Six screwed plugs close the valve pockets of a brass pump manifold, each holding its valve down and keeping in water at up to 350 bar and 60 °C. From the face round the pocket, the hole is 31.1 mm wide for the first 2.7 mm, where a 27.5 × 2 mm O-ring seals, then M30 × 1.5 down to 18.5 mm; the valve's plastic cage has its top at 13 mm, is 17 mm across there, and widens below 16 mm. Neighbouring plugs stand 42 mm apart, fitters remove them on the machine with a socket and tighten them to 145 N m, and a year's production takes 24,000.

At 24,000 a year a plug turned from C360 brass bar is quick to make, and it does not corrode against a brass manifold.

Pressure acts over the 31.1 mm seal bore: 35 × 760 = 26.6 kN. The thread runs to 16 mm and has about 12 mm of full engagement, which gives roughly 47 MPa of shear over half its cylinder.

A 27.8 mm neck under the collar holds the O-ring at the mouth, above the thread, so the thread is not left open to dirt. It leaves 1.65 mm for the 2 mm cord. The collar is 41 mm across, 1 mm clear of its neighbour, and stops the plug at a set depth.

That depth matters, because a 21 mm recess in the end has its floor at 13 mm, exactly on top of the cage. The recess rim clears the cage's sides. The 32 mm hexagon is 12.5 mm high, enough for a socket at 145 N m.

CAD program (CadQuery, mm):

```python
"""Valve plug."""

import math

import cadquery as cq

GLAND_W = 2.7
POCKET_L = 34
CAGE_H = 21
PLUG_D = 30
PLUG_THREAD = 16
PLUG_NECK_D = 27.8
PLUG_RECESS_D = 21
PLUG_L = POCKET_L - CAGE_H
COLLAR_D, COLLAR_T, PLUG_AF, PLUG_CORNERS, PLUG_H = 41, 4.5, 32, 35.5, 17


def turned(profile):
    """A solid of revolution about z, from (radius, z) corners."""
    return cq.Workplane("XZ").polyline(profile).close().revolve(360, (0, 0), (0, 1))


def plug_head_profile():
    corner, collar = PLUG_CORNERS / 2, COLLAR_D / 2
    return [(0, PLUG_H), (corner - 1.2, PLUG_H), (corner, PLUG_H - 0.7), (corner, COLLAR_T), (collar - 0.6, COLLAR_T), (collar, COLLAR_T - 0.6), (collar, 0)]


r, neck = PLUG_D / 2, PLUG_NECK_D / 2
plug = turned([*plug_head_profile(), (neck, 0), (neck, -GLAND_W), (r, -GLAND_W), (r, 1 - PLUG_THREAD), (r - 1, -PLUG_THREAD), (0, -PLUG_THREAD)])

# its floor holds the cage down
recess = cq.Workplane("XY", origin=(0, 0, -PLUG_L)).circle(PLUG_RECESS_D / 2).extrude(-PLUG_THREAD)

hex_r = PLUG_AF / 2 / math.cos(math.radians(30))
hex_points = [(hex_r * math.cos(math.radians(a)), hex_r * math.sin(math.radians(a))) for a in range(30, 390, 60)]
around_hex = (
    cq.Workplane("XY", origin=(0, 0, COLLAR_T))
    .circle(COLLAR_D)
    .polyline(hex_points)
    .close()
    .extrude(PLUG_H)
)

result = plug.cut(recess).cut(around_hex)
```
